A toothed belt 16 mm wide lifts a robot's arm, and one run of it is held fast against a flat aluminium plate by a toothed clamp, 38 x 100 mm. The belt's back runs 11.2 mm in front of the plate, and this piece fills that space, so that the belt stays straight while it is gripped; the clamp's six M5 screws pass on both sides of the belt, 28 mm apart across it and at 40 mm pitch along it. The belt pulls lengthwise with up to 640 N, and 60 pieces are needed a year.

What matters is the thickness. Too thin, and the screws bend the belt toward the plate; too thick, and it is pushed out of line with its idlers. So this is a plain block, faced to 11.2, with the clamp's own outline of 38 x 100 so that all ten gripped teeth are backed.

Six 5.5 mm holes let the M5 screws through to the plate. Their edges stay 3.2 from the belt. The screws press the stack together and friction carries the 640 N, about 107 N for each screw.

The clamping pressure is low, so 6061 flat bar is enough and adds little to the moving mass. It is sawn to length, faced and drilled. Keeping it separate leaves the plate behind it flat.

The part in CadQuery (millimetres):

```python
"""Slide belt pad."""

import cadquery as cq


class Metric:
    def __init__(self, pitch, hole, counterbore, head, height, key):
        self.pitch = pitch
        self.hole = hole
        self.counterbore = counterbore
        self.head = head
        self.height = height
        self.key = key


METRIC = {3: Metric(0.5, 3.4, 6.5, 5.5, 3, 2.5), 4: Metric(0.7, 4.5, 8, 7, 4, 3), 5: Metric(0.8, 5.5, 10, 8.5, 5, 4),
          6: Metric(1, 6.6, 11, 10, 6, 5), 8: Metric(1.25, 9, 15, 13, 8, 6), 10: Metric(1.5, 11, 18, 16, 10, 8),
          12: Metric(1.75, 13.5, 20, 18, 12, 10), 14: Metric(2, 15.5, 24, 21, 14, 12), 16: Metric(2, 17.5, 26, 24, 16, 14),
          20: Metric(2.5, 22, 33, 30, 20, 17)}
BELT_PITCH = 10
BELT_CLAMP_W = 38
BELT_CLAMP_L = (100, 200)
SLIDE_PAD_T = 11.2


def middle(span):
    return (span[0] + span[1]) / 2


def size(span):
    return span[1] - span[0]


def around(centre, width):
    return centre - width / 2, centre + width / 2


def row(span, pitch, end=12):
    """Evenly pitched stations, centred on a span."""
    count = int((size(span) - 2 * end) // pitch)
    return [middle(span) + (k - count / 2) * pitch for k in range(count + 1)]


BELT_CLAMP_HOLES = [[(u, v) for u in (-14, 14) for v in row(around(0, length), 4 * BELT_PITCH, BELT_PITCH)] for length in BELT_CLAMP_L]
k = 0
thickness = SLIDE_PAD_T

pad = (
    cq.Workplane("XY")
    .box(BELT_CLAMP_W, BELT_CLAMP_L[k], thickness, centered=(True, True, False))
    .faces(">Z")
    .workplane()
    .pushPoints(BELT_CLAMP_HOLES[k])
    .hole(METRIC[5].hole)
)

result = pad
```
